A welding torch's bent copper neck, 14 mm outside and 8 mm inside, has to be exchangeable and return to the same angle; this piece stays on its end. Take the brass socket's front face as 0, forward positive. Behind it the socket's bore is 16.8 mm for 5.6 mm, narrows over a short cone to 16 mm at −7, and stays so to −19; a slot 3 mm wide, open to the front, reaches from the bore to the outside and back to −5. The neck's end stands at 0. A brass C360 nut with a 22.5 mm bore and an 18.5 mm lip at +7 presses with 3 kN toward the socket. The joint carries 200 A and gas, sealed by an O-ring 13.5 mm inside and 1.5 thick, and a 4 mm wire liner runs through. It sees welding heat; 1,500 a year, and spares.

To exchange the neck without disturbing its seal or angle, both go on a plug that belongs to the neck. It is turned from brass C360, like the socket and the nut, so the three expand alike and the nut's clamping force holds when hot.

The shank is 15.98 mm, for a close slide in the 16 mm bore. The O-ring groove is 13.6 mm across, near the rear end. It leaves 1.2 mm for the 1.5 mm cord, a squeeze of a fifth.

A collar, 22 mm across and 7 mm long, lies between socket and nut. Its rear face passes the current under 3 kN. Its front holds a 14.1 mm socket for the neck; the 0.05 mm gap all round suits silver solder, over π × 14 × 7 = 308 mm².

The bore is 6 mm, so gas flows round the liner. A reamed 3 mm hole, 3 mm behind the collar, takes a pressed pin that enters the slot and sets the angle.

The part in FreeCAD (millimetres):

```python
"""Neck plug. Forward is +z, and the front face of the socket (the torch core), the brief's 0, lies at z = 327."""

import FreeCAD as App
import Part
from FreeCAD import Vector

TORCH_CORE = (190, 327)
NECK_START = TORCH_CORE[1]
NECK_D = 14
NECK_PLUG_D, NECK_PLUG_ENDS, NECK_KEY = 16, (309, 334), (0, 324)
EDGE = 0.3


def turned(profile):
    """A closed (radius, z) profile revolved about the z axis."""
    points = [Vector(r, 0, z) for r, z in profile]
    face = Part.Face(Part.makePolygon(points + points[:1]))
    return face.revolve(Vector(0, 0, 0), Vector(0, 0, 1), 360)


z0, z1 = NECK_PLUG_ENDS
plug_r = (NECK_PLUG_D - 0.02) / 2
collar_r = 22 / 2
bore_r = 6 / 2
neck_r = (NECK_D + 0.1) / 2
relief_r = 13.6 / 2

outside = [
    (plug_r - EDGE, z0),
    (plug_r, z0 + EDGE),
    (plug_r, 311),
    (relief_r, 311),
    (relief_r, 313),
    (plug_r, 313),
    (plug_r, NECK_START),
    (collar_r - EDGE, NECK_START),
    (collar_r, NECK_START + EDGE),
    (collar_r, z1 - EDGE),
    (collar_r - EDGE, z1),
]
bore = [
    (bore_r, z0),
    (bore_r, NECK_START),
    (neck_r, NECK_START),
    (neck_r, z1 - EDGE),
    (neck_r + EDGE, z1),
]
part = turned(outside + bore[::-1])

# the nut presses its collar on the core, and a pin clocks it
pin_hole = Part.makeCylinder(3 / 2, 3.5, Vector(-NECK_PLUG_D / 2, *NECK_KEY), Vector(1, 0, 0))

result = part.cut(pin_hole)
Part.show(result)
```
